Design the moving part of a hand-held air valve for 12 bar. Measure from the seat's edge, positive towards the supply. On that side is a 9 mm chamber, closed by a plug at +10.5 mm. On the other, a 5.8 mm bore leads to the outlet and narrows at −6.5 mm to a 5 mm guide, which opens to the outside at −17.5 mm. A lever there pushes the poppet 1.8 mm to open it, meeting it at −23.6 mm. A spring, 5.4 mm inside and 7 mm outside, shuts it with 13 N from the plug. Sealing is by O-rings, 3.75 x 1.8 at the seat and 3 x 1.2 in the guide. Travel must end at 2.3 mm. The air is moist. 8,000 a year.

Moist air and a sliding fit in the body call for brass, turned from bar in one chucking, with the slender stem cut in two lengths.

The stem is 4.94 mm in its 5 mm guide, with the small O-ring at −11 mm. Between guide and seat it narrows to 3 mm, which leaves 19 mm² of the 5.8 mm bore for air. Shut, at 12 bar, it takes about 13 + 32 = 45 N to open, only 6 MPa in that waist.

The seat ring lies in a groove with a 4 mm root, slightly stretched, between the 7 mm head and a 5.4 mm lip. The lip keeps the air from pulling the ring off, and a 1.8 mm lift carries it clear of the bore. Behind the head a 5.2 mm tail centres the spring and ends 2.3 mm short of the plug, which is the travel stop.

The model, in OpenSCAD:

```openscad
// Poppet.

$fn = 96;

// The corners of a square groove in a round of diameter d. Outlines are lists of [diameter, z], z rising.
function groove(d, root, z, width) =
    [[d, z], [root, z], [root, z + width], [d, z + width]];

PLUG_L = 8;
PLUG_RING_T = 1;
VALVE_X1 = 21.5;
STEM_D = 5;
VALVE_RECESS = 4;
VALVE_PLUG_X = VALVE_X1 - VALVE_RECESS;
POPPET_TIP = -23.6;
POPPET_RINGS = [-11, 0.7];
POPPET_SEAT = 2.6;
POPPET_TRAVEL = 2.3;
STEM_FIT = STEM_D - 0.06;
POPPET_END = VALVE_PLUG_X + PLUG_RING_T - PLUG_L;
POPPET_HEAD = 7;
SEAT_LIP = 5.4;
POPPET = [
    [2, POPPET_TIP],
    [STEM_FIT, POPPET_TIP + 1.5],
    each groove(STEM_FIT, 3, POPPET_RINGS[0] - 0.8, 1.6),
    [STEM_FIT, -7],
    [3, -7],
    [3, -0.8],
    [SEAT_LIP, -0.8],
    // the seat ring is stretched into a deep groove
    [SEAT_LIP, POPPET_RINGS[1] - 0.9],
    [4, POPPET_RINGS[1] - 0.9],
    [4, POPPET_RINGS[1] + 0.9],
    [POPPET_HEAD, POPPET_RINGS[1] + 0.9],
    [POPPET_HEAD, POPPET_SEAT],
    [5.2, POPPET_SEAT],
    [5.2, POPPET_END - POPPET_TRAVEL]
];

// The half section that a turned outline encloses with its axis.
module section(outline) {
    polygon([
        [0, outline[0][1]],
        for (p = outline) [p[0] / 2, p[1]],
        [0, outline[len(outline) - 1][1]]
    ]);
}

rotate_extrude() section(POPPET);
```
